Please design the foot of our loading arm. Heights are from the floor, positions from the vertical swing axis.

It stands on four M20 anchors on a 490 mm square. At 182 mm it carries a bought reducer: 250 mm body, 120 mm spigot 6 mm long, twelve M12 threads on a 200 mm circle, and a 10 mm pin at 100 mm radius. Its case, up to 324 mm across, turns round the body from 185 mm up. Cables rise through the middle from a 1.3 m loop, which lies inside on a 484 mm closing disc. They enter by a 284 x 156 mm connector plate, 306 mm behind the axis and centred 100 mm up. A 152 x 22 mm datum plate sits 268 mm in front, 137 mm up.

At the rear, a swinging stop hits a 32 mm wide target from either side with 110 kN, 229 mm up, at 186 to 240 mm radius. The turret turns above it at 248 mm, out to 232 mm radius. Peak loads are 4.9 kNm about the axis and about 10 kNm overturning. Expect coolant. 300 a year.

The stop's blow settles the material. I cast a post on the rear, about 32 mm wide where it is struck and 80 mm at its foot. At 175 mm height it is 48 mm wide and 82 mm deep, and 110 kN × 54 mm / 31,500 mm³ gives about 190 MPa. Grey iron has hardly any margin against such blows, so the base is sand-cast in ductile iron.

Overturning is mild by comparison: 10 kNm over 490 mm and two anchors is 10 kN each. Four corner feet, 30 mm thick, take them on milled seats.

From the feet a round skirt narrows to the reducer's face. One large core hollows it for the cable loop. The deck is 30 mm thick, so the reducer's screws go in from below through clearance holes, and a 120 mm bore centres the unit. A box at the rear gives the connector plate a flat, milled face. The sole is recessed 10 mm, which keeps the closing disc off the floor.

CAD program (FreeCAD, mm):

```python
"""Base."""

import math
import FreeCAD as App
import Part
from FreeCAD import Vector

STOCK, DRAFT, LEAD_IN = 3, 1.5, 0.5
EYE_THREAD = (12, 23)  # diameter and depth for an eye bolt DIN 580 M12, whose shank is 20.5 long
COARSE = {3: 0.5, 4: 0.7, 5: 0.8, 6: 1, 8: 1.25, 10: 1.5, 12: 1.75, 16: 2, 20: 2.5}
CLEARANCE = {3: 3.4, 4: 4.5, 5: 5.5, 6: 6.6, 8: 9, 10: 11, 12: 13.5, 16: 17.5, 20: 22}
HORN = 26


def point(axis, u, v, w):
    """A point at height w along an axis; (u, v) are the other two coordinates in their usual order."""
    return Vector(*{"X": (w, u, v), "Y": (u, w, v), "Z": (u, v, w)}[axis[-1]])


def sign(side):
    return -1 if side[0] == "-" else 1


def polar(r, angle, at=(0, 0)):
    return at[0] + r * math.cos(math.radians(angle)), at[1] + r * math.sin(math.radians(angle))


def bolt_circle(d, count, start=0, at=(0, 0)):
    return [polar(d / 2, start + 360 * k / count, at) for k in range(count)]


def grid(us, vs):
    return [(u, v) for u in us for v in vs]


def bends(line):
    """The arcs (centre u, centre v, radius; negative if hollow) that round the inner corners (u, v, radius) of an anticlockwise line."""
    arcs = []
    for a, (u, v, r), b in zip(line, line[1:-1], line[2:]):
        back = Vector(a[0] - u, a[1] - v, 0).normalize()
        on = Vector(b[0] - u, b[1] - v, 0).normalize()
        turn = on.cross(back).z
        centre = Vector(u, v, 0) + (back + on) * (r / abs(turn))
        arcs.append((centre.x, centre.y, math.copysign(r, turn)))
    return arcs


def rounded(corners):
    return bends([corners[-1], *corners, corners[0]])


def mirrored(lower):
    """A rounded outline from the corners of its lower half."""
    return rounded([*lower, *[(u, -v, r) for u, v, r in reversed(lower)]])


def oblong(u0, u1, v0, v1, r):
    return rounded([(u0, v0, r), (u1, v0, r), (u1, v1, r), (u0, v1, r)])


def trace(outline, inset=0):
    """Start, middle and end of each arc of an outline; tangents join one arc to the next."""
    arcs = [(u, v, math.copysign(max((r - inset) * math.copysign(1, r), 0.2), r)) for u, v, r in outline]
    normals = [math.degrees(math.atan2(b[1] - a[1], b[0] - a[0]) - math.acos((a[2] - b[2]) / math.dist(a[:2], b[:2]))) for a, b in zip(arcs, arcs[1:] + arcs[:1])]
    runs = []
    for k, (u, v, r) in enumerate(arcs):
        sweep = (normals[k] - normals[k - 1]) % 360 - (360 if r < 0 else 0)
        runs.append([polar(r, normals[k - 1] + sweep * t, (u, v)) for t in (0, 0.5, 1)])
    return runs


def joined(runs):
    """A closed wire through single points and arcs of three points, with lines between them."""
    edges = []
    for run, after in zip(runs, runs[1:] + runs[:1]):
        if len(run) == 3:
            edges.append(Part.Arc(*run).toShape())
        edges.append(Part.makeLine(run[-1], after[0]))
    return Part.Wire(edges)


def wire(axis, outline, level, inset=0):
    """An outline as a wire: one circle, sharp corners (u, v), or arcs joined by tangents."""
    if len(outline) == 1:
        u, v, r = outline[0]
        return Part.Wire([Part.Circle(point(axis, u, v, level), point(axis, 0, 0, 1), r - inset).toShape()])
    if len(outline[0]) == 2:
        return Part.makePolygon([point(axis, *p, level) for p in [*outline, outline[0]]])
    return joined([[point(axis, *p, level) for p in run] for run in trace(outline, inset)])


def pad(axis, outline, start, end):
    return Part.Face(wire(axis, outline, start)).extrude(point(axis, 0, 0, end - start))


def peg(axis, at, d, start, end):
    return pad(axis, [(*at, d / 2)], start, end)


def block(x0, x1, y0, y1, z0, z1):
    return Part.makeBox(x1 - x0, y1 - y0, z1 - z0, Vector(x0, y0, z0))


def turned(profile, axis="Z", at=(0, 0)):
    """A solid of revolution from (radius, height) corners; a third number rounds the corner."""
    corners = [point(axis, at[0] + p[0], at[1], p[1]) for p in profile]
    runs = []
    for k, (corner, p) in enumerate(zip(corners, profile)):
        if len(p) == 3:
            back = (corners[k - 1] - corner).normalize()
            on = (corners[(k + 1) % len(corners)] - corner).normalize()
            half = back.getAngle(on) / 2
            reach = p[2] / math.tan(half)
            middle = (back + on).normalize() * (p[2] / math.sin(half) - p[2])
            runs.append([corner + back * reach, corner + middle, corner + on * reach])
        else:
            runs.append([corner])
    return Part.Face(joined(runs)).revolve(point(axis, *at, 0), point(axis, 0, 0, 1), 360)


def about_z(shape, angle):
    return shape.rotated(Vector(0, 0, 0), Vector(0, 0, 1), angle)


def drafted(axis, outline, start, end, parting, draft=DRAFT):
    """A cast body between two heights. It has its outline at the parting and leans in both ways."""
    levels = [start, parting, end] if start < parting < end else [start, end]
    return Part.makeLoft([wire(axis, outline, w, abs(w - parting) * math.tan(math.radians(draft))) for w in levels], True, True)


class Feature:
    def __init__(self, kind, name, side, level, where, d=0, depth=0, above=0, other=0, fit=False):
        self.kind, self.name, self.side, self.level, self.where = kind, name, side, level, where
        self.d, self.depth, self.above, self.other, self.fit = d, depth, above, other, fit


def faced(name, side, level, box, above=STOCK):
    return Feature("face", name, side, level, box, above=above)


def pocket(name, side, level, outline, depth, above=0):
    return Feature("pocket", name, side, level, outline, 0, depth, above)


def bored(name, side, level, at, d, depth, above=0, fit=True):
    return Feature("bore", name, side, level, [at], d, depth, above, fit=fit)


def sunk(name, side, level, spots, d, depth, above=0):
    return Feature("sink", name, side, level, spots, d, depth, above)


def drilled(name, side, level, spots, d, depth, above=0):
    return Feature("drill", name, side, level, spots, d, depth, above)


def tapped(name, side, level, spots, d, depth, above=0, pitch=0):
    return Feature("tap", name, side, level, spots, d, depth, above, pitch or COARSE[d])


def reamed(name, side, level, spots, d, depth):
    return Feature("ream", name, side, level, spots, d, depth)


def pilot_hole(f):
    """Diameter and full depth of the drilled hole of a feature."""
    return {"tap": (f.d - f.other, f.depth + 3 * f.other), "ream": (round(f.d - 0.3, 1), f.depth + 1), "drill": (f.d, f.depth)}[f.kind]


def removed(f):
    """The solids that a machined feature takes away."""
    out, r, top = sign(f.side), f.d / 2, f.above + 0.5
    if f.kind in ("face", "pocket"):
        outline = f.where if f.kind == "pocket" else [(f.where[i], f.where[j]) for i, j in ((0, 2), (1, 2), (1, 3), (0, 3))]
        return [pad(f.side, outline, f.level - out * f.depth, f.level + out * top)]
    if f.kind in ("bore", "sink"):
        mouth = [(r + LEAD_IN, top), (r + LEAD_IN, 0), (r, -LEAD_IN)] if f.fit else [(r, top)]
        profile = [(0, top), *mouth, (r, -f.depth), (0, -f.depth)]
    else:
        d, deep = pilot_hole(f)
        step = [(d / 2, -f.depth), (d / 2, -deep)] if d < f.d else []
        profile = [(0, top), (r, top), (r, -f.depth), *step, (0, -deep - d / 2 * math.tan(math.radians(20)))]
    return [turned([(q, f.level + out * w) for q, w in profile], f.side, at) for at in f.where]


def machine(body, features):
    for side in dict.fromkeys(f.side for f in features):
        body = body.cut([solid for f in features if f.side == side for solid in removed(f)]).removeSplitter()
    return body


def tie_horn(axis, at, start, d):
    """A finger along the harness, which a cable tie goes round."""
    return peg(axis, at, d, start, start + HORN)


BASE_HALF, BASE_TOP, DECK, LEDGE, FOOT = 272, 182, 152, 138, 30
BASE_REAR, BOX_TOP = -306, 188
ANCHORS = grid((-245, 245), (-245, 245))
BASE_PLAN = mirrored([(-BASE_HALF, -BASE_HALF, 26), (100, -BASE_HALF, 60), (180, -240, 30), (222, -BASE_HALF, 25), (BASE_HALF, -BASE_HALF, 26), (BASE_HALF, -222, 25), (240, -180, 30), (BASE_HALF, -100, 60)])
BASE_SKIRT = [(0, -STOCK), (400, -STOCK), (400, FOOT + 2), (270, FOOT + 2, 25), (252, LEDGE, 5), (214, LEDGE, 4), (202, 152, 8), (168, 160, 40), (146, BASE_TOP + STOCK), (0, BASE_TOP + STOCK)]
BASE_HOLLOW = [(0, -20), (222, -20), (222, 30), (236, 32), (236, 40), (204, 118, 30), (186, 136, 10), (130, DECK - 2, 15), (89, DECK - 2), (87, DECK), (56, DECK), (56, 200), (0, 200)]
STOP_RIBS = [7.5 + 15 * k for k in range(-9, 9)]
SWING_PILOT, SWING_BOLTS, SWING_DOWEL = 120, bolt_circle(200, 12, 15), [(100, 0)]
PANEL_Z = 100
PANEL_SCREWS = grid((-132, 0, 132), (-68, 68))
DATUM_X, DATUM_Z, DATUM_SCREWS = 268, 137, [(-66, 0), (66, 0)]
STOP_PADS = [polar(218, a) for a in (-150, -139, 139, 150)]  # for blocks with which a user narrows the swing
POST_IN, POST_STEP, POST_OUT, POST_HALF, POST_LOW, POST_TOP = 184, 239, 266, 18, 244, 260  # end stop of axis 1
POST_ROOT, POST_WAIST = 40, 206  # half width of its foot, and the height at which the blend runs out
BASE_EYES, BASE_EYE_Z = grid((-262,), (-132, 132)), BOX_TOP + 3
ZERO_PIN, ZERO_PIN_D = [(-195, 0)], 8  # a pin through the turret's lug into the post masters axis 1
FLOOR_PLATE_Z, FLOOR_PLATE_R, FLOOR_PLATE_SCREWS = 10, 242, bolt_circle(466, 12, 15)
EARTH_X, EARTH_BOSS = -250, (-104, 56)
BASE_TIE = (-167, 40)
BASE_FEATURES = [
    faced("sole", "-Z", 0, (BASE_REAR - 6, BASE_HALF + 6, -BASE_HALF - 6, BASE_HALF + 6)),
    bored("carrier screw face", "-Z", DECK, (0, 0), 226, 0, above=STOCK, fit=False),
    bored("floor plate recess", "-Z", 0, (0, 0), 2 * FLOOR_PLATE_R + 2, FLOOR_PLATE_Z, fit=False),
    pocket("drain groove", "-Z", 0, oblong(BASE_REAR - 16, 14 - FLOOR_PLATE_R, -7, 7, 6), 3),
    tapped("floor plate screws", "-Z", FLOOR_PLATE_Z, FLOOR_PLATE_SCREWS, 6, 12),
    faced("reducer face", "+Z", BASE_TOP, (-152, 152, -152, 152)),
    bored("reducer pilot", "+Z", BASE_TOP, (0, 0), SWING_PILOT, 34),
    drilled("carrier screws", "+Z", BASE_TOP, SWING_BOLTS, CLEARANCE[12], 32),
    reamed("carrier dowel", "+Z", BASE_TOP, SWING_DOWEL, 10, 12),
    *[bored("anchor seat", "+Z", FOOT, at, 42, 0, above=STOCK, fit=False) for at in ANCHORS],
    *[bored("anchor or locating hole", "+Z", FOOT, at, CLEARANCE[20], FOOT + 0.5, above=STOCK, fit=False) for at in ANCHORS + grid((-200,), (-240, 240))],
    tapped("stop block screws", "+Z", 160, STOP_PADS, 8, 14),
    tapped("stop block bolts", "+Z", LEDGE + 3, [polar(232, a) for a in (-120, 120)], 12, 12),
    reamed("zero pin", "+Z", POST_LOW, ZERO_PIN, ZERO_PIN_D, 12),
    *[bored("lifting eye seat", "+Z", BASE_EYE_Z, at, 42, 0, above=STOCK, fit=False) for at in BASE_EYES],
    tapped("lifting eyes", "+Z", BASE_EYE_Z, BASE_EYES, *EYE_THREAD),
    faced("datum face", "+X", DATUM_X, (-80, 80, DATUM_Z - 20, DATUM_Z + 20)),
    tapped("datum plate screws", "+X", DATUM_X, [(y, DATUM_Z) for y, _ in DATUM_SCREWS], 4, 9),
    faced("connector face", "-X", BASE_REAR, (-185, 185, 0, BOX_TOP)),
    tapped("connector plate screws", "-X", BASE_REAR, [(y, PANEL_Z + z) for y, z in PANEL_SCREWS], 6, 12),
    sunk("earth face", "-X", EARTH_X, [EARTH_BOSS], 20, 0, STOCK),
    tapped("earth screw", "-X", EARTH_X, [EARTH_BOSS], 6, 14),
]


def cast_base():
    plan = wire("Z", BASE_PLAN, 0)

    box = pad("X", rounded([(-180, -30, 3), (180, -30, 3), (154, BOX_TOP, 8), (-154, BOX_TOP, 8)]), BASE_REAR - STOCK, -150)
    box = box.cut(turned([(0, LEDGE + 6), (252, LEDGE + 6, 20), (278, BOX_TOP + 5), (0, BOX_TOP + 5)]))
    box = box.cut(block(-400, 0, -200, 200, -40, -STOCK))

    # the seams of the skirt and the hollow lie at the rear, under the post and the connector box
    body = about_z(turned(BASE_SKIRT), 180)
    body = body.common(drafted("Z", BASE_PLAN, -STOCK, 200, -STOCK))
    rim = [edge for edge in body.Edges if all(q.z > FOOT and plan.distToShape(Part.Vertex(q.x, q.y, 0))[0] < 2 for q in edge.discretize(3))]
    body = body.makeFillet(5, rim)
    body = body.fuse(box).removeSplitter()
    rib = drafted("Z", oblong(190, 248, -9, 9, 5), LEDGE - 4, 153, LEDGE - 4, draft=10)
    body = body.fuse([about_z(rib, a) for a in STOP_RIBS])
    body = body.fuse([drafted("Z", [(*polar(232, a + 7.5), 9)], LEDGE - 1, LEDGE + 3, LEDGE - 1, draft=15) for a in STOP_RIBS[:-1]])
    stop_pad = drafted("Z", oblong(196, 240, -12, 12, 4), LEDGE, 160, LEDGE, draft=4)
    body = body.fuse([about_z(stop_pad, math.degrees(math.atan2(y, x))) for x, y in STOP_PADS])
    body = body.fuse([drafted("Z", [(*at, 19)], 150, BASE_EYE_Z + STOCK, 150, draft=3) for at in BASE_EYES])
    body = body.fuse(pad("Y", [(240, 95), (DATUM_X + STOCK, DATUM_Z - 13), (DATUM_X + STOCK, DATUM_Z + 12), (240, DATUM_Z + 12)], -78, 78))
    body = body.removeSplitter()
    body = body.fuse(drafted("Z", oblong(-POST_OUT, -POST_IN, -POST_HALF, POST_HALF, 6), LEDGE + 2, POST_TOP, LEDGE + 2))
    blend = [wire("Z", oblong(back - POST_OUT, -POST_IN - back, -half, half, 6), z)
             for z, half, back in ((LEDGE + 3, POST_ROOT, -2), (LEDGE + 37, POST_HALF + 6, 0), (POST_WAIST, POST_HALF - 1, 1))]
    body = body.fuse(Part.makeLoft(blend, True, False, False, 8))
    body = body.cut(pad("Y", [(-POST_STEP, POST_LOW), (1 - POST_IN, POST_LOW), (1 - POST_IN, POST_TOP + 1), (-POST_STEP - 2, POST_TOP + 1)], -POST_HALF, POST_HALF))
    body = body.cut(about_z(turned(BASE_HOLLOW), 180))
    body = body.cut(pad("X", oblong(-124, 124, PANEL_Z - 58, PANEL_Z + 58, 10), BASE_REAR - 10, -276))
    body = body.cut(pad("X", rounded([(-152, 20, 10), (152, 20, 10), (140, 124, 10), (-140, 124, 10)]), -286, -150))
    body = body.removeSplitter()
    body = body.fuse(pad("X", oblong(EARTH_BOSS[0] - 10, EARTH_BOSS[0] + 10, 12, EARTH_BOSS[1] + 10, 6), EARTH_X + 3, EARTH_X + 22))
    body = body.fuse(peg("X", EARTH_BOSS, 16, EARTH_X - STOCK, EARTH_X + 4))
    body = body.fuse(peg("Y", BASE_TIE, 16, -200, 200))  # tie bar for the harness
    body = body.fuse(tie_horn("X", (0, BASE_TIE[1] + 1), BASE_TIE[0], 13))
    return body.removeSplitter()


casting = cast_base()

result = machine(casting, BASE_FEATURES)
Part.show(result)
```
